- Job: left side of a desktop robot's base, tying deck, ribs, feet and one portal column together. 600 a year.
- Datum: the frame's outer plane, the deck's underside and the front rib's middle. Sizes run inward, down and rearward.
- Deck: M5 screws 18.5 in, at −13, 125, 275 and 465.
- Column on the deck, 85 long, inner edge 22.5 in: M8 from below, 12.5 in, at 339, 363, 382 and 406.
- Cross ribs at 0 and 320: M4 screws from outside, 27 and 59 down, heads flush.
- Bottom pan 85.5 down, turned up along the outer plane with a 1.5 mm inside bend: M4 at 90, 195 and 300; M8 feet at 20 and 455; all 18.5 in.
- Side cheek: M4 at 25, 235 and 445, 31 down.
- Grommets pass the top: 23 mm across (16.5 in, 433) and 11 mm (11.5 in, 199).
- Loads: 220 N a foot; 11 N·m at the column, about the lengthwise axis.
- Room: 36 mm inward; from −36 to the rear panel at 483.5.

Everything fastens from above, below or outside, and the section never changes along the length. That is a channel, open inward: one extrusion in 6063, sawn to 508.5 mm and drilled in a jig.

The flanges are 8 mm thick because they carry the threads, including M8 for the feet. The web only needs M4 threads and flush countersinks, so it is 4 mm. At 32 mm the flanges stay clear of the inner limit.

The column's moment is the worst load. With 10 mm from bolt line to column edge, 11 N·m pulls the bolts with 1,100 N. The column's edge presses back on the flange as hard, so the whole 11 N·m goes through the flange into the thinner web. If the deck takes none of it, the web sees 11,000 / (85 × 4² / 6) = 49 MPa over the column's 85 mm length. 6063-T6 yields at 170 MPa, so 4 mm holds.

The column screws go in from below. The lower flange has a 14 mm hole under each, which passes the 13 mm head.

The part in CadQuery (millimetres):

```python
"""Left side member, in the robot's coordinates: x to the right from its middle, y rearward, z up from the surface it stands on.

The brief's datum lies at x = -432.5, y = -215, z = 99. The part is drawn as the right member and mirrored at the end.
"""

import cadquery as cq


def row(count, pitch, middle=0):
    return [middle + (k - (count - 1) / 2) * pitch for k in range(count)]


def grid(us, vs):
    """All points with these coordinates; each is one number or several."""
    us, vs = (v if isinstance(v, (list, tuple)) else [v] for v in (us, vs))
    return [(u, v) for u in us for v in vs]


CLEAR = {3: 3.4, 4: 4.5, 5: 5.5, 6: 6.6, 8: 9}
PANEL = 1.5
PLATE = 8  # thickness of the flanges, and of the deck
FOOT_H = 12
DECK_TOP = 107
REAR = 270
BODY_X = 434
FLOOR, DECK_UNDER, FRAME_X = FOOT_H + PANEL, DECK_TOP - PLATE, BODY_X - PANEL
CHEEK_SCREW_Y = row(3, 210, 20)
CHEEK_SCREW_Z = 68
MEMBER_W, MEMBER_WEB, MEMBER_FRONT, MEMBER_SCREW_X = 32, 4, -240, 414
DECK_SCREW_Y, PAN_SCREW_Y, FOOT_Y = (-228, -90, 60, 250), row(3, 105, -20), (-195, 240)
RIB_Y = (-215, 105)
RIB_SCREW_Z = (40, 72)
HARNESS_HOLE, AIR_HOLE, HARNESS_D, LEAD_HOLE_D = (416, 218), (421, -16), 22, 10
COLUMN_BOLT_X = 420
COLUMN_BOLT_Y = (124, 148, 167, 191)

tip, web = FRAME_X - MEMBER_W, FRAME_X - MEMBER_WEB
member = (
    cq.Workplane("XZ", origin=(0, REAR - PANEL, 0))
    .moveTo(tip, FLOOR)
    .lineTo(FRAME_X - 2, FLOOR)
    .tangentArcPoint((FRAME_X, FLOOR + 2), relative=False)
    .lineTo(FRAME_X, DECK_UNDER)
    .lineTo(tip, DECK_UNDER)
    .lineTo(tip, DECK_UNDER - PLATE)
    .lineTo(web - 0.5, DECK_UNDER - PLATE)
    .tangentArcPoint((web, DECK_UNDER - PLATE - 0.5), relative=False)
    .lineTo(web, FLOOR + PLATE + 0.5)
    .tangentArcPoint((web - 0.5, FLOOR + PLATE), relative=False)
    .lineTo(tip, FLOOR + PLATE)
    .close()
    .extrude(REAR - PANEL - MEMBER_FRONT)
)

# upper flange
member = (
    member.copyWorkplane(cq.Workplane("XY", origin=(0, 0, DECK_UNDER)))
    .pushPoints(grid(MEMBER_SCREW_X, DECK_SCREW_Y)).hole(5, PLATE)
    .pushPoints(grid(COLUMN_BOLT_X, COLUMN_BOLT_Y)).hole(CLEAR[8], PLATE)
    .pushPoints([AIR_HOLE]).hole(LEAD_HOLE_D + 4, PLATE)  # these two clear the deck's grommets
    .pushPoints([HARNESS_HOLE]).hole(HARNESS_D + 2, PLATE)
)

# lower flange
member = (
    member.copyWorkplane(cq.Workplane("XY", origin=(0, 0, FLOOR + PLATE)))
    .pushPoints(grid(COLUMN_BOLT_X, COLUMN_BOLT_Y)).hole(14, PLATE)  # way in for the column bolts
    .pushPoints(grid(MEMBER_SCREW_X, PAN_SCREW_Y)).hole(4, PLATE)
    .pushPoints(grid(MEMBER_SCREW_X, FOOT_Y)).hole(8, PLATE)
)

# web
member = (
    member.copyWorkplane(cq.Workplane("YZ", origin=(FRAME_X, 0, 0)))
    .pushPoints(grid(CHEEK_SCREW_Y, CHEEK_SCREW_Z)).hole(4, MEMBER_WEB)
    .pushPoints(grid(RIB_Y, RIB_SCREW_Z)).cskHole(CLEAR[4], 2 * 1.12 * 4, 90, MEMBER_WEB)  # ISO 10642
)

result = member.mirror("YZ")
```
